- Insulates one side of a motor coil from the steel stack; 9,600 a year.
- The slot is 5.2 mm wide with parallel walls, 16 mm deep from floor to bore, with 0.5 mm corner radii at the floor. The stack is 70 mm long.
- The coil side is 4.7 mm thick. It starts 0.5 mm above the slot floor and ends 2.5 mm short of the bore.
- The coil's end turns cross 3.5 mm beyond each end of the stack.
- The coil is pushed in from the bore after the liner is in place.
- 600 V bus. The winding trips at 130 °C and is potted in epoxy afterwards.

The slot leaves 0.5 mm beside the coil. Aramid paper of 0.18 mm on both walls takes 0.36 and leaves 0.07 mm of play a side for pushing the coil in.

A plain channel does the job. It is cut from aramid paper on a steel-rule die, creased and folded, with 0.5 mm outer corners to seat in the slot's floor. The legs are the full 16 mm, so they reach the bore and lap 2.5 mm past the copper. A length of 76 mm overhangs each end of the stack by 3 mm and stops 0.5 mm short of the end turns.

Heat decides the material. PET film is good for about 130 °C, which is the trip point itself. Hot spots in the winding would have no margin, and a liner that fails there puts the winding's voltage on the stack. Aramid paper is good for about 220 °C, 90 °C above the trip point.

The model, in FreeCAD:

```python
"""Slot liner. A channel of aramid paper along z; its back lies on x = 0 and its legs point to -x."""

import FreeCAD as App
import Part
from FreeCAD import Vector

STACK_BORE = 170
STACK_L = 70
SLOT_W = 5.2
SLOT_FLOOR = 101
SLOT_CORNER = 0.5
LINER_T = 0.18  # aramid paper: outlasts hot spots above the 130 C trip point
LINER_MOUTH = STACK_BORE / 2
LINER_OVERHANG = 3
LINER_L = STACK_L + 2 * LINER_OVERHANG

leg = SLOT_FLOOR - LINER_MOUTH


def rounded_block(depth, width, corner):
    """A block from the mouth towards +x, with its two far edges along z rounded."""
    block = Part.makeBox(depth, width, LINER_L, Vector(-leg, -width / 2, -LINER_L / 2))
    edges = [
        e for e in block.Edges
        if abs(e.CenterOfMass.z) < 0.001 and e.CenterOfMass.x > -leg + depth / 2
    ]
    return block.makeFillet(corner, edges)


outer = rounded_block(leg, SLOT_W, SLOT_CORNER)
inner = rounded_block(leg - LINER_T, SLOT_W - 2 * LINER_T, SLOT_CORNER - LINER_T)
liner = outer.cut(inner)

result = liner
Part.show(result)
```
